Two nuts raise and lower a 3D printer's gantry, 1,200 nuts a year in all. Each runs on a stainless Tr8 x 2 right-hand screw at up to 5 mm/s. It normally carries 20 N, always downward, and 340 N if the gantry jams. It mounts from below on an aluminium block whose floor is 5 mm thick, with an 11.1 mm hole on the screw's axis and two M3 threads 8.5 mm either side of it, for 8 mm screws. Above the floor there is free height of 30 mm; below it, keep within 11.8 mm of the axis, since a motor stands close beside the left nut, and 8 mm deep. It should run without regular greasing, in dusty classrooms, and the screw must enter easily from below at assembly.

Running nearly dry on stainless steel at low load is work for acetal. The nut is turned from bar, threaded, parted off, and its flange drilled in a jig.

A 23 x 4 mm flange lies under the block, so the weight rests on the flange and not on the two screws. Its radius of 11.5 mm is only 0.3 mm inside the limit beside the motor, so it can't grow. The 11 mm body passes up through the 11.1 mm hole and centres it. The overall length is 18 mm. Less the countersunk mouths, about 7.6 turns bear, with 1 mm of depth: π x 7 x 1 x 7.6 = 167 mm². A 340 N jam then presses with 2.0 MPa, and normal running with 0.12 MPa.

The thread has a 6 mm core and an 8.5 mm root, with 0.08 mm of play on the flanks. The load always points down and takes that play up, so no second, sprung nut is needed. Both mouths are countersunk to 8.8 mm, wider than the screw, so it finds its way in.

The part in build123d (millimetres):

```python
"""Z nut."""

import math
from functools import cache
from build123d import *

PITCH = {2: 0.4, 2.5: 0.45, 3: 0.5, 4: 0.7, 5: 0.8, 6: 1, 8: 2}
EDGE = 0.4
SIDES = (1, -1)
LEAD_D = 8
NUT_D, NUT_L, NUT_FLANGE, NUT_FLANGE_T, NUT_HOLES = 11, 18, 23, 4, 17
NUT_CORE = 6
NUT_MOUTH = 8.8
NUT_ROOT = (8.5, 0.6)
LEAD_FLANKS = 30
X, Y, Z = Vector(1, 0, 0), Vector(0, 1, 0), Vector(0, 0, 1)
ON_TOP, BELOW = (Align.CENTER, Align.CENTER, Align.MIN), (Align.CENTER, Align.CENTER, Align.MAX)


def at(x, y, z, axis=Z, x_dir=None):
    """A place whose z runs along axis."""
    return Plane((x, y, z), x_dir=x_dir or (Y if abs(axis.X) > 0.9 else X), z_dir=axis).location


def bore(places, d, depth):
    """A flat-bottomed or through hole down from each place."""
    with Locations(*places):
        Cylinder(d / 2, depth, align=BELOW, mode=Mode.SUBTRACT)


def trapezoid_thread(root, mouth_d, start, end):
    """A right-hand groove about z, from its root to the diameter mouth_d, a turn at each lead."""
    (root_d, wide), lead = root, PITCH[LEAD_D]
    mouth = wide + abs(mouth_d - root_d) * math.tan(math.radians(LEAD_FLANKS / 2))
    with BuildPart(mode=Mode.PRIVATE) as turn:
        with BuildLine() as path:
            Helix(lead, lead, root_d / 2)
        with BuildSketch(Plane.XZ) as section:
            Polygon((root_d / 2, -wide / 2), (root_d / 2, wide / 2), (mouth_d / 2, mouth / 2), (mouth_d / 2, -mouth / 2), align=None)
        sweep(section.sketch, path.line, is_frenet=True)
    with Locations(*[(0, 0, z) for z in range(start, end, lead)]):
        add(turn.part, mode=Mode.SUBTRACT)


@cache
def make_z_nut():
    with BuildPart() as part:
        Cylinder(NUT_FLANGE / 2, NUT_FLANGE_T, align=BELOW)
        Cylinder(NUT_D / 2, NUT_L - NUT_FLANGE_T, align=ON_TOP)
        chamfer(part.edges().filter_by(GeomType.CIRCLE).sort_by(Axis.Z)[-1], EDGE)
        with Locations(at(0, 0, NUT_L - NUT_FLANGE_T), at(0, 0, -NUT_FLANGE_T, -Z)):
            CounterSinkHole(NUT_CORE / 2, NUT_MOUTH / 2, NUT_L, 90)
        trapezoid_thread(NUT_ROOT, NUT_CORE - 0.2, -NUT_FLANGE_T - PITCH[LEAD_D], NUT_L - NUT_FLANGE_T + 1)  # Tr8 x 2
        bore([at(0, j * NUT_HOLES / 2, 0) for j in SIDES], 3.2, NUT_FLANGE_T)
    return part.part


result = make_z_nut()
```
